- Frame of a gripper for size 40 tool holders, 10 kg at most.
- Datum: cross-arm axis = z; tool axis parallel to y at x 118, z 0.
- Cross-arm: a flat at y 16, from z 72 on, 24 mm wide; 8 mm dowels at z 82 and 140, standing 12 mm out; M10 thread at z 98.
- Two jaws, 14 mm thick, lie from y 16 up. They turn 4° on 10 mm pins at x 52, z ±42. A spring between their tails forces these outward, to z ±55 when shut.
- A flat cover closes the jaws in at y 16.
- Tool key: 16 mm wide, back at x 56, M6 thread at y 41.
- Lock pin along y at x 3, z 0: 9 mm stem, shoulder at y 56, 7 mm button beyond.
- Trip screw: M8 along y at x -13, z 80, locked by a nut on the face at y 66; it reaches 12 mm in.
- Spindle nose: 88.9 mm round the tool axis.
- Coolant; 150 a year.

Jaws, key and mounting must agree closely, so I mill them into one block of C45, 50 mm deep.

The jaws lie in a 14.2 mm pocket, which gives them 0.2 mm of float. Its side walls stop the tails when the jaws are shut. An island between the jaws stops them when open, and takes a cover screw.

On the cross-arm one reamed hole places the body. The second dowel stands in a slot, 10 × 8.02 mm, and only keeps the body from turning. Two round holes would need their spacing matched exactly.

The front is cut to 47 mm radius round the tool, 2.5 mm clear of the spindle nose.

The key's screw goes in from the back through a deep 12 mm bore. This crosses the lock pin's hole, so the screw must be fitted before the pin. A recess at its mouth takes a plug against coolant.

The model, in CadQuery:

```python
"""Gripper body."""

from math import radians, tan
import cadquery as cq

POINT = tan(radians(31))  # a drill's point is this many radii long
PITCH = {4: 0.7, 5: 0.8, 6: 1, 8: 1.25, 10: 1.5, 12: 1.75, 16: 2}
CLEARANCE = {4: 4.5, 5: 5.5, 6: 6.6, 8: 9, 10: 11, 16: 17.5}
PIVOT_D = 10
FLAT = 16
TOOL_X, TOOL_Z = 118, 188
GRIP_BACK, GRIP_FRONT, GRIP_BOTTOM, GRIP_HALF, GRIP_TAIL, GRIP_EDGE = -22, 45, 66, 70, 148, 3
LIP_X = 92
LIP_Y = 48
SPINDLE_ROOM_R = 47
JAW_T = 14
JAW_PIVOT = (52, 42)
JAW_OUT = 55
JAW_FLOOR = FLAT + JAW_T + 0.2
POCKET_X = -6
CHEEK_X = 38
ISLAND = (39, 10, 9)
JAW_PIN_L = 28
JAW_PIN_IN = 3
LOCK_X = 3
LOCK_SHOULDER = 56
LOCK_BUTTON = (7, 7)
KEY_X = 56
KEY_W = 16
GRIP_MID = (FLAT + GRIP_BOTTOM) / 2
PLUG_D, PLUG_T, BOLT_Z, GRIP_DOWELS_Z = 34, 8, 286, (270, 328)
DOWEL_SLOT, GRIP_DOWEL_DEPTH, DOWEL_LEAD = (10, 8.02), 13, 0.4  # one dowel places the gripper; the other stands in a slot and only keeps it from turning
TRIP_SCREW_AT = (-13, GRIP_BOTTOM, 268)
LID_SCREW_XZ = [(ISLAND[0], 0), (18, 62.5), (18, -62.5)]
JAW_PIN_XZ = [(JAW_PIVOT[0], side * JAW_PIVOT[1]) for side in (1, -1)]
BACK_RECESSES = ((0, PLUG_D, PLUG_T), (-54, 22, 8))  # z, diameter, depth
BACK_SLOT, RELIEF = (64, 24, 5, 5), (84, 10, 14)  # z, long, wide, deep; from z, deep, wide


def plan(y):
    """The gripper seen along the tool: outlines are (x, z), and the metal lies behind."""
    return cq.Workplane("XZ", origin=(0, y, 0))


def blind_holes(workplane, points, d, depth, pitch=0):
    """Cutters for tapped holes or, with no pitch, reamed ones with a lead-in."""
    r = d / 2
    if pitch:
        core = round((d - pitch) * 10 + 0.01) / 20
        drilled = depth + round(3 * pitch)
        top = [(r, 0)]
    else:
        core = (d - (0.15 if d < 10 else 0.2)) / 2
        drilled = depth + 1
        top = [(r + 0.4, 0), (r, -0.4)]
    cutter = (
        cq.Workplane("XZ")
        .polyline([(0, 0), *top, (r, -depth), (core, -depth), (core, -drilled), (0, -drilled - POINT * core)])
        .close()
        .revolve(360, (0, 0, 0), (0, 1, 0))
        .val()
    )
    return workplane.pushPoints(points).eachpoint(lambda loc: cutter.moved(loc), True)


# Body
body = (
    plan(GRIP_BOTTOM)
    .polyline([
        (GRIP_BACK, -GRIP_HALF), (LIP_X, -GRIP_HALF), (LIP_X, GRIP_HALF),
        (-GRIP_BACK, GRIP_HALF), (-GRIP_BACK, GRIP_TAIL), (GRIP_BACK, GRIP_TAIL),
    ])
    .close()
    .extrude(GRIP_BOTTOM - FLAT)
)
body = body.edges("|Y and >X").fillet(3)
body = body.edges(cq.selectors.NearestToPointSelector((-GRIP_BACK, GRIP_MID, GRIP_HALF))).fillet(12)
body = body.edges(cq.selectors.NearestToPointSelector((-GRIP_BACK, GRIP_MID, GRIP_TAIL))).fillet(3)
body = body.cut(plan(GRIP_BOTTOM).center(TOOL_X, 0).circle(SPINDLE_ROOM_R).extrude(GRIP_BOTTOM - FLAT))
body = body.cut(
    cq.Workplane("XY", origin=(GRIP_FRONT, LIP_Y, 0))
    .box(TOOL_X - GRIP_FRONT, GRIP_BOTTOM - LIP_Y, 2 * GRIP_TAIL, centered=(False, False, True))
)
body = body.faces(">Y").edges("<X or <Z").chamfer(GRIP_EDGE)

# Jaw pocket
far = LIP_X + 20
pocket = (
    plan(JAW_FLOOR)
    .polyline([
        (POCKET_X, -JAW_OUT), (CHEEK_X, -JAW_OUT), (CHEEK_X, -far), (far, -far),
        (far, far), (CHEEK_X, far), (CHEEK_X, JAW_OUT), (POCKET_X, JAW_OUT),
    ])
    .close()
    .extrude(JAW_FLOOR - FLAT)
    .edges("|Y and <X")
    .fillet(5)
)
island = (
    plan(JAW_FLOOR)
    .center(ISLAND[0], 0)
    .slot2D(2 * ISLAND[1] + 2 * ISLAND[2], 2 * ISLAND[2], 90)
    .extrude(JAW_FLOOR - FLAT)
)
body = body.cut(pocket.cut(island))

# Key slot
body = body.cut(
    cq.Workplane("XY", origin=(KEY_X, FLAT, 0))
    .box(TOOL_X - KEY_X, GRIP_BOTTOM - FLAT, KEY_W, centered=(False, False, True))
)

# Relief, recesses and slot in the back
body = body.cut(
    cq.Workplane("XY", origin=(GRIP_BACK, FLAT - 10, RELIEF[0]))
    .box(RELIEF[1], RELIEF[2] + 10, GRIP_TAIL + 10 - RELIEF[0], centered=False)
    .edges("|X")
    .fillet(4.5)
)
for z, d, depth in BACK_RECESSES:
    body = body.cut(
        cq.Workplane("XY", origin=(GRIP_BACK, GRIP_MID, z))
        .polyline([(0, 0), (0, d / 2 + 0.5), (0.5, d / 2), (depth, d / 2), (depth, 0)])
        .close()
        .revolve(360, (0, 0, 0), (1, 0, 0))
    )
body = body.cut(
    cq.Workplane("YZ", origin=(GRIP_BACK, GRIP_MID - 4, BACK_SLOT[0]))
    .slot2D(BACK_SLOT[1], BACK_SLOT[2])
    .extrude(BACK_SLOT[3])
)

# Dowel slot
slot_z = GRIP_DOWELS_Z[1] - TOOL_Z
body = body.cut(
    plan(FLAT + GRIP_DOWEL_DEPTH)
    .center(0, slot_z)
    .slot2D(*DOWEL_SLOT, 90)
    .extrude(GRIP_DOWEL_DEPTH)
)
body = body.edges(
    cq.selectors.BoxSelector((-5, FLAT - 0.1, slot_z - 6), (5, FLAT + 0.1, slot_z + 6))
).chamfer(DOWEL_LEAD)

# Bolt, key's screw and lock pin
body = (
    body.copyWorkplane(cq.Workplane("ZX", origin=(0, GRIP_BOTTOM, 0)))
    .pushPoints([(BOLT_Z - TOOL_Z, 0)])
    .cboreHole(CLEARANCE[10], 18, 12)
)
body = (
    body.copyWorkplane(cq.Workplane("ZY", origin=(GRIP_BACK, GRIP_MID, 0)))
    .pushPoints([(0, 0)])
    .cboreHole(CLEARANCE[6], 12, 58)
)
body = (
    body.copyWorkplane(plan(JAW_FLOOR))
    .pushPoints([(LOCK_X, 0)])
    .cboreHole(LOCK_BUTTON[0], 10, LOCK_SHOULDER - JAW_FLOOR)
)

# Trip screw, dowel, jaw pins and lid screws
trip_face = cq.Workplane("ZX", origin=(0, GRIP_BOTTOM, 0))
body = body.cut(blind_holes(trip_face, [(TRIP_SCREW_AT[2] - TOOL_Z, TRIP_SCREW_AT[0])], 8, 16, PITCH[8]))
body = body.cut(blind_holes(plan(FLAT), [(0, GRIP_DOWELS_Z[0] - TOOL_Z)], 8, GRIP_DOWEL_DEPTH))
body = body.cut(blind_holes(plan(JAW_FLOOR), JAW_PIN_XZ, PIVOT_D, FLAT - JAW_PIN_IN + JAW_PIN_L - JAW_FLOOR))
body = body.cut(blind_holes(plan(FLAT), LID_SCREW_XZ, 5, 11, PITCH[5]))

result = body
```
